Fibre wet with resin passes through the middle of a turning payout head, and this part is its hollow shaft. Positions count forward from the rear bearing's back face. Two ball bearings, 60 mm bore and 10 mm wide, sit at 0 to 10 and 36 to 46 mm. A 26 mm spacer stands between their inner rings. A 4 mm spacer and a lock nut M60 × 2, 11 mm wide, clamp them from behind. A belt pulley of 64.2 mm bore fills 57 to 87 mm. A roller holder has its back face at 95 mm; four M5 screws on a 76 mm circle, at the corners of a rectangle of 65.8 × 38 mm, run from it into the pulley. The fibre pulls with up to 334 N at 149 mm, in any direction. It enters from behind up to 19 mm off the axis, and further aside when the head swings. Six a year.

The fibre wants a wide bore and the bearings set the outside, so the wall is what remains: 60 mm outside, 44 mm inside. The 22 mm radius lets a roving 19 mm off the axis pass. When the head swings, the fibre drags over the rear mouth, which is therefore rounded by 5 mm.

An 8 mm wall is plenty. A square pull gives 334 × 108 = 36,000 Nmm at the front bearing, or 2.4 MPa.

I turn it from 304 stainless tube, since resin and solvent reach it. From the rear come the M60 thread and both bearing seats in one diameter, so bearings slide on from one end. At 46 mm a step to 64 mm stops the front bearing and carries the pulley. From 87 to 95 mm a 90 mm flange fills the space between pulley and holder; the screws pass through four 5.5 mm holes and clamp all three. The tube is 113 mm long.

The model, in OpenSCAD:

```openscad
// Eye tube.

$fn = 180;

SIDES = [-1, 1];
CLEAR_5 = 5.5;  // ISO 273
LEAD_IN = 0.5;  // chamfer at each fit
eps = 0.01;

BELT_WIDTH = 25;
PULLEY_RIM = 2.5;  // of the pulley, on each side of the belt
HOUSING_T = 50;
HOUSING_LIP = 4;
EYE_BEARING_BORE = 60;  // bearings 61812-2RS
EYE_BORE = 44;
EYE_FLANGE = [90, 8];  // diameter, thickness
EYE_CIRCLE = 76;
EYE_SHOULDER = 64;
EYE_NUT_T = 11;
NUT_SPACER = 4;
ROLL_BELT_AT = HOUSING_T + 22;  // the belt's middle, forward from the rear bearing's back face, where z = 0
ROLL_PULLEY_HALF = BELT_WIDTH / 2 + PULLEY_RIM;
EYE_FLANGE_AT = ROLL_BELT_AT + ROLL_PULLEY_HALF;
YOKE_AT = EYE_FLANGE_AT + EYE_FLANGE[1];
EYE_MOUTH = 5;
YOKE_HOLES = [for (s = SIDES, t = SIDES) [s * EYE_CIRCLE / 2 * sin(60), t * EYE_CIRCLE / 4]];
EYE_SEAT = HOUSING_T - HOUSING_LIP;
EYE_END = -NUT_SPACER - EYE_NUT_T - 3;

// Half the section of the tube; the outside corners that stand out are chamfered.
module half_section() {
    seat_r = EYE_BEARING_BORE / 2;
    shoulder_r = EYE_SHOULDER / 2;
    flange_r = EYE_FLANGE[0] / 2;
    bore_r = EYE_BORE / 2;

    polygon(concat(
        [
            [seat_r - LEAD_IN, EYE_END],
            [seat_r, EYE_END + LEAD_IN],
            [seat_r, EYE_SEAT],
            [shoulder_r - LEAD_IN, EYE_SEAT],
            [shoulder_r, EYE_SEAT + LEAD_IN],
            [shoulder_r, EYE_FLANGE_AT],
            [flange_r - LEAD_IN, EYE_FLANGE_AT],
            [flange_r, EYE_FLANGE_AT + LEAD_IN],
            [flange_r, YOKE_AT - LEAD_IN],
            [flange_r - LEAD_IN, YOKE_AT],
            [bore_r, YOKE_AT]
        ],
        // the fibre runs in over it
        [for (i = [0 : 24]) let (a = 180 + i * 90 / 24)
            [bore_r + EYE_MOUTH + EYE_MOUTH * cos(a), EYE_END + EYE_MOUTH + EYE_MOUTH * sin(a)]]
    ));
}

difference() {
    rotate_extrude() half_section();
    for (p = YOKE_HOLES)
        translate([p[0], p[1], EYE_FLANGE_AT - eps])
            cylinder(d = CLEAR_5, h = EYE_FLANGE[1] + 2 * eps);
}
```
